Please draw the low wall that closes the truck's rear under the open back of the cab. A driver may step on its top edge, so allow 1,000 N there.

Seen from above, the body's skin runs from the centre line 130 mm straight, turns 9 degrees at R2000, runs 58 mm straight and enters a corner of R160. The corner posts begin 532 mm round from the centre, on both sides. The base band below ends 255 mm above the floor; the cab floor's top is at 508 mm.

Two 2 mm body panels lie on the wall's outside. Each has an M6 stud at 400 mm height, 15 and 97 mm left of centre. The right panel is set on 27 mm too far right and the left one 27 mm too far left; then each slides home. Yearly need: 200.

One plate of 6 mm S235, cut flat and then rolled, spans from post to post. Its outer face lies 2 mm inside the skin line, so that the panels rest on it and finish flush with the body. It follows the same straights and bends, including the first 30 mm of each corner, and is welded to the posts and to the band. Rolls leave a plate's ends flat, and flat ends would stand 3 mm proud of the posts, so those 30 mm are pressed to their radius in a die before the rest is rolled.

It starts at 255 mm on the band and ends at 528 mm, 20 mm above the cab floor. That edge stops a heel or a dropped tool from going over the back. A foot's 1,000 N goes straight down the plate into the band.

The studs need slots, not holes, because the panels arrive sideways. Each slot is 36 mm long and 8 mm high, and runs from the stud's final place toward the side from which its panel comes. That covers the 27 mm of sliding. They are cut with the outline, before rolling.

CAD program (FreeCAD, mm):

```python
"""Rear wall."""

import FreeCAD as App
import Part
from FreeCAD import Vector
from math import cos, radians, sin, tan

HALF_WIDTH = 635
REAR_Y = -8
CROWN_X, CROWN_R, CROWN_ANGLE = 287, 2000, 9
CORNER_R = 160
PANEL_T = 2
WALL_T = 6
BAND_Z = 255
SILL_Z = 528
POST_S = 532
END_STUD_X, END_STUD_Z = (-15, -97), 400


def oblong(u0, u1, v0, v1):
    """A face with round ends, upright at REAR_Y; u runs along x and v along z."""
    u0, u1 = sorted((u0, u1))
    r, v = (v1 - v0) / 2, (v0 + v1) / 2
    a, b = Vector(u0 + r, REAR_Y, v0), Vector(u1 - r, REAR_Y, v0)
    c, d = Vector(u1 - r, REAR_Y, v1), Vector(u0 + r, REAR_Y, v1)
    return Part.Face(Part.Wire([
        Part.LineSegment(a, b).toShape(),
        Part.Arc(b, Vector(u1, REAR_Y, v), c).toShape(),
        Part.LineSegment(c, d).toShape(),
        Part.Arc(d, Vector(u0, REAR_Y, v), a).toShape(),
    ]))


CROWN_REACH = CROWN_R * tan(radians(CROWN_ANGLE / 2))
CORNER_REACH = CORNER_R * tan(radians(45 - CROWN_ANGLE / 2))
RUNS = [(CROWN_X - CROWN_REACH, 0), (CROWN_R * radians(CROWN_ANGLE), CROWN_R), ((HALF_WIDTH - CROWN_X) / cos(radians(CROWN_ANGLE)) - CROWN_REACH - CORNER_REACH, 0),
        (CORNER_R * radians(90 - CROWN_ANGLE), CORNER_R), (2000, 0)]
BREAKS = [sum(length for length, _ in RUNS[:k]) for k in range(1, len(RUNS))]


def on_body(s, inset=0):
    """The point s along the outline, inset from the outer skin."""
    x, y, heading, left = 0, REAR_Y, 0, abs(s)
    for length, r in RUNS:
        run = min(length, left)
        turn = run / r if r else 0
        chord = 2 * r * sin(turn / 2) if r else run
        x, y, heading, left = x + chord * cos(heading + turn / 2), y + chord * sin(heading + turn / 2), heading + turn, left - run
    side = -1 if s < 0 else 1
    return Vector(side * (x - inset * sin(heading)), y + inset * cos(heading), BAND_Z)


def body_edges(s0, s1, inset):
    stops = [s0, *sorted(s for b in BREAKS for s in (b, -b) if s0 < s < s1), s1]
    edges = []
    for a, b in zip(stops, stops[1:]):
        points = [on_body(s, inset) for s in (a, (a + b) / 2, b)]
        straight = (points[0] + points[2] - points[1] * 2).Length < 1e-6
        curve = Part.LineSegment(points[0], points[2]) if straight else Part.Arc(*points)
        edges.append(curve.toShape())
    return edges


def skin(s0, s1, inset, t):
    """The section of a plate that is rolled to the outline."""
    ends = [Part.LineSegment(on_body(s, inset), on_body(s, inset + t)).toShape() for s in (s0, s1)]
    edges = body_edges(s0, s1, inset) + body_edges(s0, s1, inset + t) + ends
    return Part.Face(Part.Wire(Part.sortEdges(edges)[0]))


part = skin(-POST_S, POST_S, PANEL_T, WALL_T).extrude(Vector(0, 0, SILL_Z - BAND_Z))
for x, side in zip(END_STUD_X, (1, -1)):
    slot = oblong(x - side * 4, x + side * 32, END_STUD_Z - 4, END_STUD_Z + 4)
    part = part.cut(slot.extrude(Vector(0, 10 - REAR_Y, 0)))

result = part
Part.show(result)
```
